Each end of a wheeled stand rests on one raised rail with two castors under it. The rest of the base hangs lower, from the rail's ends.

Requirements, with y along the rail from its middle:
- Underside 135 mm and top 175 mm above the floor.
- Upright corner pieces, 40 x 40 mm, come up from below at y = ±380. The corners must close, with outer faces at y = ±400.
- Castor pads, 96 mm along the rail, sit under it at y = ±255.
- Plates 40 mm wide lie on top and carry the side frame. Each is held by two vertical M6 bolts at y = ±125, 20 mm apart across the rail, with nuts below.
- Each corner piece may hang 370 N on the rail.
- 60 are needed a year, for indoor use.

Box tube of 40 x 40 x 2 mm in S235 matches the corner pieces and gives the castor pads a flat face to be welded to. The 45 degree saw cuts lean the way that the corners turn down: 800 mm on top, 720 mm underneath.

Four holes of 10.1 mm go through both walls. Each takes a 10 mm sleeve for its M6 bolt, so that tightening doesn't dent the tube. At 20 mm pitch, 9.9 mm of wall is left between two holes.

The corner load acts 125 mm outside the castor: 370 N x 125 mm = 46 N m. The section through the four wall openings at y = 125 is the weakest, with a modulus of about 2080 mm³. It sees 22 MPa, and twice that if the stand rocks on two diagonal castors.

The model, in build123d:

```python
"""End rail. It lies along X, which is the brief's y; the origin is the middle of the tube, 155 mm above the floor."""

from math import radians, tan
from build123d import *

TUBE_WALL, TUBE_CORNER = 2, 3
BASE_TUBE = (40, 40)
SLEEVE = {6: 10, 8: 12}
SLEEVE_PLAY = 0.1
SLEEVE_HOLE = {bolt: d + SLEEVE_PLAY for bolt, d in SLEEVE.items()}
BASE_W = 800
HALF = BASE_TUBE[0] / 2
RAIL_Y = BASE_W / 2 - HALF
SADDLE_BOLT_Y = 125
SADDLE_BOLT_PITCH = 20
SIDES = (-1, 1)


def box_section(size):
    with BuildSketch() as section:
        RectangleRounded(*size, TUBE_CORNER)
        RectangleRounded(size[0] - 2 * TUBE_WALL, size[1] - 2 * TUBE_WALL, TUBE_CORNER - TUBE_WALL, mode=Mode.SUBTRACT)
    return section.sketch


def sawn_tube(size, length, start=(0, 0), end=(0, 0)):
    """Box tube along X, about the origin; start and end are the mitre and bevel of its cuts."""
    with BuildPart() as tube:
        extrude(Plane.YZ * box_section(size), amount=length / 2 + sum(size), both=True)
        for side, (mitre, bevel) in zip(SIDES, (start, end)):
            cut = Plane((side * length / 2, 0, 0), z_dir=(1, -tan(radians(mitre)), -tan(radians(bevel))))
            split(bisect_by=cut, keep=Keep.TOP if side < 0 else Keep.BOTTOM)
    return tube.part


with BuildPart() as rail:
    add(sawn_tube(BASE_TUBE, 2 * RAIL_Y, (0, -45), (0, 45)))
    with GridLocations(2 * SADDLE_BOLT_Y, SADDLE_BOLT_PITCH, 2, 2):
        Hole(SLEEVE_HOLE[6] / 2)

result = rail.part
```
